On top of two 8 mm girders in a welded robot chassis, a pad must hold both a guide for the lifting deck and one end of a drive module's seat. Taking the guide's axis as datum, the girders' middles lie 61 mm to one side and 89 to the other; each ends there in a top 68 mm long with a 30 mm tab, 8 high. The guide is a bush 45 mm across with a 58 mm square flange on top and four M6 screws on a 60 mm circle; it brings 0.6 kN sideways. The module's seat pulls up with 4.9 kN at two M8 screws, 45 mm toward the nearer girder and 24 to each side, with an 8 mm dowel between them. All four pads of a robot must lie in one plane after welding. Yearly need: 800.

Welding will tilt and warp whatever I put here, so the accurate faces have to come last. I laser-cut the pad from 15 mm S235, weld it over both girders' tabs, then face all four to 12 mm and bore the 45 mm bush seats in the finished chassis.

The outline, 68 x 158, just covers the girder tops. The weakest section runs through the bush seat, where 23 mm of width is left. The seat's pull bends it with 4,900 x 16 / 150 x 89 = 46.5 N m, or 84 MPa, well below yield.

The M8 and M6 threads go right through. The dowel's hole is blind, 8.5 mm deep, so the pin can't fall through. A small chamfer leads the bush in.

The part in CadQuery (millimetres):

```python
"""Seat pad."""

import cadquery as cq

TAB_L = 30
TAB_PLAY = 0.2
GIRDER_T = 8
INNER_Y = 200
OUTER_Y = 350
HEAVY_T = 12
TOWER_X = 306
TOWER_END = 374
TOWER_MIDDLE = (TOWER_X + TOWER_END) / 2
SEAT_SCREWS = [(TOWER_MIDDLE + x, 220) for x in (-24, 24)]
SEAT_DOWEL_AT = (TOWER_MIDDLE, 220)
SEAT_DOWEL = 8
DOWEL_IN = 7
JACK_Y = 265
GUIDE_BUSH = 45
GUIDE_PCD = 60
LEAD_IN, PIN_AIR = 0.5, 1.5  # chamfer at the mouth of a seat; room under a pin


def pin_hole(x, y, z, d, depth):
    """Blind reamed hole, with the drill's point and a lead-in."""
    return (
        cq.Workplane("XZ", origin=(x, y, z))
        .polyline([(0, 0), (d / 2 + LEAD_IN, 0), (d / 2, -LEAD_IN), (d / 2, -depth), (0, -depth - 0.3 * d)])
        .close()
        .revolve(360, (0, 0), (0, 1))
    )


PAD_SCREWS = [(x - TOWER_MIDDLE, y) for x, y in SEAT_SCREWS]
PAD_DOWEL = (SEAT_DOWEL_AT[0] - TOWER_MIDDLE, SEAT_DOWEL_AT[1])


def make_seat_pad():
    """It bridges both girders. All four are faced and bored in the welded chassis. The guide's axis stands at x = 0, y = 265, with the nearer girder toward y = 0; z = 0 is the underside."""
    return (
        cq.Workplane("XY", origin=(0, INNER_Y, 0))
        .box(TOWER_END - TOWER_X, OUTER_Y + GIRDER_T - INNER_Y, HEAVY_T, centered=(True, False, False))
        .faces(">Z")
        .workplane(origin=(0, JACK_Y, HEAVY_T))
        .hole(GUIDE_BUSH)
        .faces(">Z")
        .edges("%CIRCLE")
        .chamfer(LEAD_IN)
        .faces(">Z")
        .workplane(origin=(0, JACK_Y, HEAVY_T))
        .polarArray(GUIDE_PCD / 2, 45, 360, 4)
        .hole(6)
        .faces(">Z")
        .workplane(origin=(0, 0, HEAVY_T))
        .pushPoints(PAD_SCREWS)
        .hole(8)
        # slots for the tabs of the girders
        .faces(">Z")
        .workplane(origin=(0, 0, HEAVY_T))
        .pushPoints([(0, y + GIRDER_T / 2) for y in (INNER_Y, OUTER_Y)])
        .rect(TAB_L + 2 * TAB_PLAY, GIRDER_T + 2 * TAB_PLAY)
        .cutThruAll()
        .cut(pin_hole(*PAD_DOWEL, HEAVY_T, SEAT_DOWEL, DOWEL_IN + PIN_AIR))
    )


result = make_seat_pad()
```
